- Connects a mower's blade carrier to the engine's vertical crankshaft.
- Datum: the carrier's upper face, z up, on the crankshaft's axis.
- Crankshaft: 25.4 mm, its end at z 18, with a 6.35 mm key that stands 2.85 proud and starts at z 28.
- Above: a belt pulley's face at z 64, hub 48 mm across. It rests on the shaft's shoulder.
- Below: the carrier, 10 thick, with a 40 mm centre bore and four 9 mm holes on a 70 mm circle. A central screw with a 50 mm washer under the carrier pulls the whole stack up against the shoulder.
- A fixed cover with a 56 mm hole surrounds the shaft at z 48.5 to 50.
- 3000 rpm; torque 28 Nm peak. If one blade is lost, 6.6 kN pulls sideways.
- Wet grass and grit. 300 a year.

The hub must run true and carry the central screw's clamping force, so it is turned from C45 with the bore, pilot and flange face all about one axis.

The body is 48 in diameter, like the pulley's hub, and passes the cover with 4 mm all round. It fills the 64 mm up to the pulley. At the bottom a flange of 90 x 12 has four M8 threads on the 70 circle.

A pilot of 39.97 centres the carrier, so the screws need not. With a blade gone, 6600 N on about 40 x 8.7 mm of pilot is 19 MPa. The pilot ends 0.5 short of the carrier's lower face, so the washer presses on the carrier and not on the hub.

The keyway is broached right through, 3 deep. At 28 Nm the key's flank carries 2.2 kN on about 33 x 2.85 mm, or 23 MPa. Zinc plating keeps the hub from rusting onto the shaft.

The part in build123d (millimetres):

```python
"""Blade hub."""

import math
from build123d import *

SIDES = (1, -1)  # right, left
CRANKSHAFT_D = 25.4
CRANKSHAFT_KEY = 6.35
CRANKSHAFT_KEYWAY = 3
PULLEY_LOW = 131
BAR_Z = 57
BAR_T = 10
BAR_PCD = 70
BLADE_HUB_D = 48
BLADE_FLANGE_D = 90
BLADE_FLANGE_T = 12
BLADE_PILOT_D = 40


def outline(corners, plane=Plane.XY):
    """A face from corners (x, y) or (x, y, radius)."""
    face = Face(Wire.make_polygon([c[:2] for c in corners]))
    face = face if face.normal_at().Z > 0 else -face
    for c in corners:
        if len(c) > 2:
            face = face.fillet_2d(c[2], [face.vertices().sort_by_distance((*c[:2], 0))[0]])
    return plane * face


def turned(profile, mode=Mode.ADD):
    """Revolves (radius, height) corners about z."""
    revolve(outline(profile, Plane.XZ), Axis.Z, mode=mode)


def holes(plane, d, points, depth=12):
    """Round holes square to the plane, depth to each side of it."""
    with Locations(*[plane.location * Location(p) for p in points]):
        Cylinder(d / 2, 2 * depth, mode=Mode.SUBTRACT)


def keyway(width, to, length=200):
    """A broached keyway along z, on the +x side of the bore."""
    Box(to, width, length, align=(Align.MIN, Align.CENTER, Align.CENTER), mode=Mode.SUBTRACT)


def square(side):
    return [(u * side / 2, v * side / 2) for u in SIDES for v in SIDES]


r, body, flange, length = CRANKSHAFT_D / 2, BLADE_HUB_D / 2, BLADE_FLANGE_D / 2, PULLEY_LOW - BAR_Z - BAR_T
with BuildPart() as p:
    pilot, end = BLADE_PILOT_D / 2 - 0.015, 0.5 - BAR_T
    turned([(r, end), (pilot - 0.8, end), (pilot, end + 0.8), (pilot, 0), (flange - 1, 0), (flange, 1), (flange, BLADE_FLANGE_T), (body + 3, BLADE_FLANGE_T), (body, BLADE_FLANGE_T + 3), (body, length - 1), (body - 1, length), (r + 0.5, length), (r, length - 0.5)])
    holes(Plane.XY, 8, square(BAR_PCD / math.sqrt(2)), BLADE_FLANGE_T + 1)  # M8
    keyway(CRANKSHAFT_KEY, r + CRANKSHAFT_KEYWAY)

result = p.part
```
